When a vehicle lowers a 9 kg wafer pod onto its seat, it may be 10 mm off centre. This guide catches the pod's far rear corner and steers it home.

Origin: the pod's wafer axis at the seat plate's top face; x to the rear, y to the far side.

- The seated pod's underside is 9 above the plate. Its side face is at y 195 back to about x 104; a bevel runs to about (175, 132), then the rear face at x 175.
- Some pods are 10 deeper, so the guide must be able to sit further back.
- The plate is 2 thick with three slots, 4.5 wide, for M4, reached only from below. Their front ends are centred at (70, 209), (144, 173) and (185, 115), and each allows 13 of shift to the rear.
- A 6 mm sight hole crosses the foot at x 84, 6 above the plate, in line with the near rear guide's, for a look under the pod.
- Worst load: the whole pod's weight, 88 N, sliding down it.
- Cleanroom; the pod must not be scratched or charged.
- 300 a year.

The pod slides on this part, so I want a smooth plastic that doesn't hold charge: antistatic acetal. At 300 a year of one hand, milling from plate beats paying for a mould.

In plan the guide follows the pod's corner in three straight runs, with its foot 1 mm outside the side and rear faces, which leaves 2 at the height of the pod's underside. The foot is upright for 8 mm, just below the pod's underside. Above it a 45 degree slope rises to 25 and spreads 17 outward, so a pod 10 mm off still lands on the slope. A 4 mm land remains on top, and the base is 21 wide.

Three M4 threads, in holes 12 deep, enter from below at the plate's slots, so no screw head lies in the pod's way. They stay under the slope, but over the two rear ones only 2 mm is left. So the drill must stop at 12, and a bottoming tap cuts 10 of full thread; an M4 x 12 screw, through the plate and a 0.8 washer, needs 9.2. The slots in the plate do the adjusting, and the guide itself needs only round holes. A 6 mm cross hole runs through the foot near its front end.

The model, in build123d:

```python
"""Far rear guide. z = 0 is the plate's top face. The pod's wafer axis is at x = -66, so each x here is 66 less than in the brief."""

from build123d import *

GUIDE_H = 25
GUIDE_W = 21
GUIDE_FOOT = 8
GUIDE_Y = 217
REAR_GUIDE_PATH = [(-6, GUIDE_Y), (47, GUIDE_Y), (131, 142), (131, 88)]  # its outer face
SIGHT_X, SIGHT_Z, SIGHT_D = 18, 6, 6
REAR_GUIDE_SCREWS = [(4, 209), (78, 173), (119, 115)]
GUIDE_THREAD = 12
UP = (0, 0, 1)
FAR = (0, 1, 0)


def along(at, way, x=None):
    """A place whose z axis points this way."""
    return Location(Plane(origin=at, x_dir=x, z_dir=way))


def outline(points, plane=Plane.XY):
    with BuildSketch(plane) as sketch:
        with BuildLine():
            Polyline(*points, close=True)
        make_face()
    return sketch.sketch


def beside(path, gap):
    """A path moved to its left."""
    points = [Vector(p) for p in path]
    normals = [Vector(UP).cross(b - a).normalized() for a, b in zip(points, points[1:])]
    return [p + (m + n) * (gap / (1 + m.dot(n))) for p, m, n in zip(points, normals[:1] + normals, normals + normals[-1:])]


side = 1

inner = beside(REAR_GUIDE_PATH, -GUIDE_W)
with BuildPart() as guide:
    extrude(outline(REAR_GUIDE_PATH + inner[::-1]), GUIDE_H, dir=UP)
    top = guide.faces().sort_by(Axis.Z)[-1].edges()
    chamfer([top.sort_by_distance((a + b) / 2 + Vector(0, 0, GUIDE_H))[0] for a, b in zip(inner, inner[1:])], GUIDE_H - GUIDE_FOOT)
    with Locations(*REAR_GUIDE_SCREWS):
        Hole(4 / 2, GUIDE_THREAD)
    with Locations(along((SIGHT_X, GUIDE_Y, SIGHT_Z), FAR)):
        Hole(SIGHT_D / 2)
    if side < 0:
        mirror(about=Plane.XZ, mode=Mode.REPLACE)

result = guide.part
```
